Rain must not get under the lid of an outdoor robot. The seal lies between a flat lid and a flat frame, both painted aluminium.

- Lid: 402 × 706 mm, corners of 6 mm radius. The opening below it: 330 × 634 mm, corners of 12 mm. Both share one centre, the datum.
- Ten M6 bolts, at x ±186.5 with y ±113.5 and ±340.5, and at x 0 with y ±340.5.
- Under each bolt lies a metal pad 1 mm thick, 25 × 13 mm with round ends. It reaches from 6.5 mm outside the bolt to 18.5 mm inside it, toward the opening. The pads take the bolts' force and the payload, and set the gap.
- The lid comes off for each battery change, and the seal should stay on the frame.
- 30 a year, for 0 to 35 °C and mud.

The pads fix the gap at 1 mm, so thickness is the main choice. I take 1.5 mm closed-cell foam, which is squeezed by a third all round, however hard the bolts are tightened. Closed cells don't soak up water where the edge is exposed.

It is one ring, laser cut from sheet, so there are no joints to leak at the corners. Its outside is 400 × 704 mm, 1 mm inside the lid's edge, and its inside follows the opening. That gives a band 35 mm wide, which can be glued to the frame.

Ten cut-outs take the pads. At the long sides 7 mm of foam passes outside each pad and 3 mm inside it; at the ends it is 5 mm on either side. So the seal runs unbroken past every bolt.

It doesn't seal the bolts themselves. Rain can creep under a bolt's head and down its hole, through lid, pad and frame, to the open nut inside the robot. Without a seal there the lid isn't rainproof, so I ask the lid's designer for a bonded seal for M6, 6.7 × 11 × 1 mm, under each of the ten heads. The M6 × 16 bolts can stay: where the stack is thickest, at y ±113.5, seal, lid, pad, frame, support and nut take 1 + 3.2 + 1 + 3.2 + 3.2 + 4 = 15.6 mm. The foam ring needs no change for them.

The model, in build123d:

```python
"""Lid gasket."""

import math
from build123d import *

OPENING = (330, 634, 12)  # in the top frame: width, length, corner
LID_W = 402
LID_L = 706
LID_R = 6
LID_BOLT_X, LID_BOLT_PITCH = 186.5, 227
GASKET_T, LID_PAD = 1.5, (25, 13, 1)  # the foam is squeezed to the pads, which bear bolts and payload
CUT = Mode.SUBTRACT
BOTH = (1, -1)
LID_BOLT_END = 1.5 * LID_BOLT_PITCH
SUPPORT_BOLTS = [(s * LID_BOLT_X, e * LID_BOLT_PITCH / 2) for s in BOTH for e in BOTH]
FRAME_BOLTS = [(s * LID_BOLT_X, e * LID_BOLT_END) for s in (1, 0, -1) for e in BOTH]
LID_PADS = [Location((x, y), 90 - math.copysign(90, x) if x else math.copysign(90, y)) for x, y in SUPPORT_BOLTS + FRAME_BOLTS]  # x points outward


def lid_pad_outline():
    """A pad's outline, with its bolt at the origin and x outward."""
    length, width, _ = LID_PAD
    with BuildSketch() as outline, Locations(((width - length) / 2, 0)):
        SlotOverall(length, width)
    return outline.sketch


with BuildPart() as gasket:
    with BuildSketch():
        RectangleRounded(LID_W - 2, LID_L - 2, LID_R)
        RectangleRounded(*OPENING, mode=CUT)
        with Locations(*LID_PADS):
            add(lid_pad_outline(), mode=CUT)
    extrude(amount=GASKET_T)

result = gasket.part
```
